- Carries two belt pulleys and a gear between the posts of a small lift, and keeps both belts in step.
- Datum: the outer face of the first post, 0 mm. The second post's outer face is at 132.8 mm.
- Bearings: a plastic bush of 8 mm bore in each post.
- Pulleys: 8 mm bore. Their inboard ends must stop at 48 and 102 mm. Their M3 set screws are at 45 and 105 mm.
- Gear: 8 mm bore, M3 set screw at 18.5 mm, resting against the first pulley.
- Belts: centred at 32.5 and 117.5 mm, each pulling up to 31 N sideways.
- Torque: 0.39 N m at stall. Speed: under 1 turn a second, in both directions.
- End play: under 1 mm.
- It must come out endways for a belt change.
- Two a year, used indoors.

A shaft that has to slide out endways can't have shoulders, so everything on it is located by clips in grooves. I turn it from 7.94 mm aluminium rod, 6061-T6, which runs in the 8 mm bushes with 0.06 mm of play. It is 140.8 mm long and stands 4 mm out of each post.

Four grooves, 6 mm in diameter and 0.75 wide, take E-clips. The outer two leave about 0.3 mm of play at each post. The inner two are the stops for the pulleys.

Three flats, 5 mm long and 0.5 deep, are milled in one line at the set screws. They fix the pulleys' angle to each other, and a burr from a screw stays below the surface that the bores must pass.

The inner groove at 48 mm is the weakest loaded section. Bending there is about 680 N mm, and 680 / 21.2 mm³ = 32 MPa before the notch effect, low for this alloy.

CAD program (FreeCAD, mm):

```python
"""Cross shaft, along z. z = 0 is its end, 4 mm outside the first post: the brief's datum is at z = 4.

RIGHT_OUT, LEFT_OUT and the names in _Y count from the machine's middle, where the datum is at -55.
"""

import FreeCAD as App
import Part
from FreeCAD import Vector

DECK_W = 158.8
RAIL_T = 9.5
RAIL_Y = DECK_W / 2 - RAIL_T / 2
UPRIGHT_T = 6.35
RIGHT_OUT = -55
LEFT_OUT = RAIL_Y + UPRIGHT_T / 2
PULLEY_FACE = 14
FLANGE_T = 1.5
PULLEY_HUB_L = 6
PULLEY_L = PULLEY_FACE + FLANGE_T + PULLEY_HUB_L
PULLEY_SCREW = PULLEY_L - PULLEY_HUB_L / 2  # set screw from the pulley's outer end
RIGHT_PULLEY_Y, LEFT_PULLEY_Y = -28.5, 68.5  # outer ends of the pulleys
GEAR_FACE = 6
GEAR_HUB_L = 10
GEAR_SCREW = (GEAR_HUB_L + GEAR_FACE) / 2  # set screw from either end
EDGE = 0.4
SHAFT_D = 7.94
SHAFT_STUB = 4
SHAFT_Y = RIGHT_OUT - SHAFT_STUB
SHAFT_L = round(LEFT_OUT - RIGHT_OUT + 2 * SHAFT_STUB, 1)
CLIP_GROOVE_D = 6
CLIP_GROOVE_W = 0.75
END_PLAY = 0.3
GROOVE_AT = SHAFT_STUB - END_PLAY - CLIP_GROOVE_W
HUB_CLIP_Y = (RIGHT_PULLEY_Y + PULLEY_L, LEFT_PULLEY_Y - PULLEY_L)  # each pulley stops against a clip, and the gear against the right pulley
CLIP_GROOVES = (GROOVE_AT, HUB_CLIP_Y[0] - SHAFT_Y, HUB_CLIP_Y[1] - SHAFT_Y - CLIP_GROOVE_W, SHAFT_L - GROOVE_AT - CLIP_GROOVE_W)
CENTRE_HOLE_D = 2
FLAT_L = 5
FLAT_DEPTH = 0.5
FLAT_R = SHAFT_D / 2 - FLAT_DEPTH
FLAT_Y = (RIGHT_PULLEY_Y - GEAR_SCREW, RIGHT_PULLEY_Y + PULLEY_SCREW, LEFT_PULLEY_Y - PULLEY_SCREW)

shaft = Part.makeCylinder(SHAFT_D / 2, SHAFT_L)
shaft = shaft.makeChamfer(EDGE, [e for e in shaft.Edges if isinstance(e.Curve, Part.Circle)])

for z in CLIP_GROOVES:
    groove = Part.makeCylinder(SHAFT_D, CLIP_GROOVE_W, Vector(0, 0, z))
    groove = groove.cut(Part.makeCylinder(CLIP_GROOVE_D / 2, CLIP_GROOVE_W, Vector(0, 0, z)))
    shaft = shaft.cut(groove)

for z, direction in ((0, 1), (SHAFT_L, -1)):
    shaft = shaft.cut(Part.makeCone(CENTRE_HOLE_D / 2, 0, CENTRE_HOLE_D / 2, Vector(0, 0, z), Vector(0, 0, direction)))

for y in FLAT_Y:
    corner = Vector(FLAT_R, -SHAFT_D / 2, y - SHAFT_Y - FLAT_L / 2)
    shaft = shaft.cut(Part.makeBox(2 * FLAT_DEPTH, SHAFT_D, FLAT_L, corner))

result = shaft
Part.show(result)
```
